Needed: the last gear and axle of a robot car's gearbox, 10,000 a year. It carries a wheel at one end and a slotted sensor disc at the other. Datum: gearbox inner face z = 0, z toward the wheel; mm.

- Bearing bores 5.52, z 0 to 4.5 and 11.6 to 14. The inner one widens to 5.61 at z 4.5, and is cut open toward the pinion above z 2.4.
- An idling gear with a 5.52 bore runs on it, z 4.6 to 8.9.
- Driven by a 12-tooth pinion, module 0.5, 20 degrees, shifted +0.3, z 8.6 to 11.5, axis 12 away.
- Wheel socket: 5.5 round, 3.8 across flats, mouth at z 15.6, 8.3 deep. The mouth is flared to 6.0 round, 4.3 across flats. Ribs inside grip a 5.4 round.
- Disc socket: same section and flare, z −13.6 to −7.2; the disc must stop there.
- Wheel load: 23.4 N at z 32.1, four times the car's whole weight. Stall torque: 0.08 N m.
- Housing walls 10.1 from the axis.
- Greased, indoors, 200 rpm.

Gear and shaft are one acetal moulding, so no joint has to carry the 0.08 N m. The pinion's 12 mm distance calls for 36 teeth, shifted −0.3. They are 2.4 mm wide, from z 9 to 11.4, and a collar 0.1 mm prouder takes the thrust against the outer bearing.

The shaft is 5.4 mm round, with 0.12 mm of play in its bores, and up to 0.21 mm where the inner one widens. Flats 3.7 mm apart drive wheel and disc, and end at z 15.6 and −7.2, where the round section stops each hub.

The worst section is the start of the wheel's flats: 23.4 N x 16.5 mm / 10.1 mm³ = 38 MPa, against a yield of about 60. Such a load is a knock. In running, a wheel carries at most half the car's weight, 2.9 N. The stress that reverses with every turn is then 5 MPa, and acetal endures about 20.

The flats end at this very section, in inside corners where a knock can start a crack. Left sharp, they would raise the stress there threefold or more; a radius of 0.2 mm, at both ends of the shaft, holds it to about twice. In running that makes 10 MPa, half of what acetal endures. The hardest knock still takes the skin of the corner to 76 MPa, past its yield, but the section as a whole stays at 38. The flared mouths leave 0.3 mm beside each flat, so the radius clears them by 0.1 and the hubs still seat. A much larger one would foul them.

A solid shaft would shrink unevenly. It is therefore cored from both ends, 1.9 mm wide at the mouths and a little narrower in the middle. Slides in the mould form the journals and flats, which stay free of draft. Chamfers of 0.4 mm lead the ends into their sockets.

The part in CadQuery (millimetres):

```python
"""Output shaft."""

import math
import cadquery as cq

SIDES = (1, -1)  # left, right
ENCODER_Y = 21.6
BOX_Y = 34.4
BOX_T = 14
MODULE, PRESSURE, SHIFT, BACKLASH = 0.5, 20, 0.3, 0.08
ADDENDUM, DEDENDUM = 1, 1.25  # in modules
STAGES = [(9, 34), (12, 36), (20, 28), (12, 36)]  # pinion, wheel
BOSS_H = 2.4
END_PLAY = 0.1
GEAR_Z = (2.5, 4.6, 6.8, 9)
OUTPUT_W = 2.4
SHAFT_D = 5.4
SHAFT_FLAT = 3.7
SHAFT_ENDS = (-14, 23.6)
SHAFT_SHOULDER = 15.6
DISC_T = 1.6
DISC_HUB = (8.2, 6.4)
DISC_Z = ENCODER_Y - BOX_Y - DISC_T / 2


def gear_outline(plane, teeth, shift, addendum=ADDENDUM):
    """Involute teeth, the first on +x; each flank is the arc through three points of the involute."""
    alpha, pitch_r = math.radians(PRESSURE), MODULE * teeth / 2
    base, tip, root = pitch_r * math.cos(alpha), pitch_r + MODULE * (addendum + shift), pitch_r - MODULE * (DEDENDUM - shift)
    start = max(base, root)

    def involute(a):
        return math.tan(a) - a

    def half(r):
        thickness = MODULE * (math.pi / 2 + 2 * shift * math.tan(alpha)) - BACKLASH / 2
        return thickness / (2 * pitch_r) + involute(alpha) - involute(math.acos(min(base / r, 1)))

    def at(r, side, k):
        angle = 2 * math.pi * k / teeth + side * half(r)
        return r * math.cos(angle), r * math.sin(angle)

    outline = plane.moveTo(*at(root, -1, 0))
    for k in range(teeth):
        if k > 0:
            outline = outline.lineTo(*at(root, -1, k))
        if start > root:
            outline = outline.lineTo(*at(start, -1, k))
        outline = (
            outline.threePointArc(at((start + tip) / 2, -1, k), at(tip, -1, k))
            .lineTo(*at(tip, 1, k))
            .threePointArc(at((start + tip) / 2, 1, k), at(start, 1, k))
        )
        if start > root:
            outline = outline.lineTo(*at(root, 1, k))
    return outline.close()


low, high = SHAFT_ENDS
wheel_z, lead, core, corner = GEAR_Z[3], 0.4, 0.95, 0.2

shaft = (
    cq.Workplane("XZ")
    .polyline([
        (core, low),
        (SHAFT_D / 2 - lead, low),
        (SHAFT_D / 2, low + lead),
        (SHAFT_D / 2, high - lead),
        (SHAFT_D / 2 - lead, high),
        (core, high),
        (core - 0.17, (low + high) / 2),
    ])
    .close()
    .revolve(360, (0, 0, 0), (0, 1, 0))
)

for bottom, top in ((low, DISC_Z + DISC_HUB[1]), (SHAFT_SHOULDER, high)):  # disc and wheel stop where the flats end
    flats = (
        cq.Workplane("XY", origin=(0, 0, bottom))
        .pushPoints([(0, side * (SHAFT_FLAT + SHAFT_D) / 2) for side in SIDES])
        .rect(SHAFT_D, SHAFT_D)
        .extrude(top - bottom)
    )
    shaft = shaft.cut(flats)

# where the flats end; clears the sockets' flared mouths
shaft = shaft.edges("|X").filter(lambda e: low + 1 < e.Center().z < high - 1).fillet(corner)

wheel_plane = cq.Workplane("XY", origin=(0, 0, wheel_z))
wheel = (
    gear_outline(wheel_plane, STAGES[3][1], -SHIFT)
    .moveTo(0, 0)
    .circle(2)
    .extrude(OUTPUT_W)
)

# thrust collar
collar = (
    cq.Workplane("XY", origin=(0, 0, wheel_z))
    .circle(4)
    .circle(2)
    .extrude(BOX_T - BOSS_H - END_PLAY - wheel_z)
)

result = shaft.union(wheel).union(collar)
```
